When a 17 t field machine is parked with its legs relieved, four square hollow posts stand on the ground, and each needs a foot. The post is 140 × 140 mm with a 4 mm wall, sits centrally on the foot and is open inside, so rain runs down it. One post may press with 62 kN. The machine is jacked only on hard standing that bears 1 MPa. Nothing beside the post limits the foot's size. Make 24 a year.

At 1 MPa, 62 kN needs at least 62,000 mm². A plate 270 mm square gives 72,000 and presses with 0.86 MPa. It stands out 65 mm beyond the post on each side, and that edge bends like a short shelf: 0.86 × 65²/2 on 10 mm of plate makes about 109 MPa. At 6 mm it would be about 300, too near the yield of S355 for an uneven yard, so I stay at 10.

The blank is laser-cut and welded round the post. Its corners have a 20 mm radius. A 20 mm hole in the middle lets out the water that would otherwise stand in the post.

CAD program (CadQuery, mm):

```python
"""Jack foot."""

import cadquery as cq

JACK_FOOT = (270, 270, 10)

result = (
    cq.Workplane("XY")
    .box(*JACK_FOOT, centered=(True, True, False))
    .edges("|Z")
    .fillet(20)
    .faces(">Z")
    .workplane()
    .hole(20)  # drain
)
```
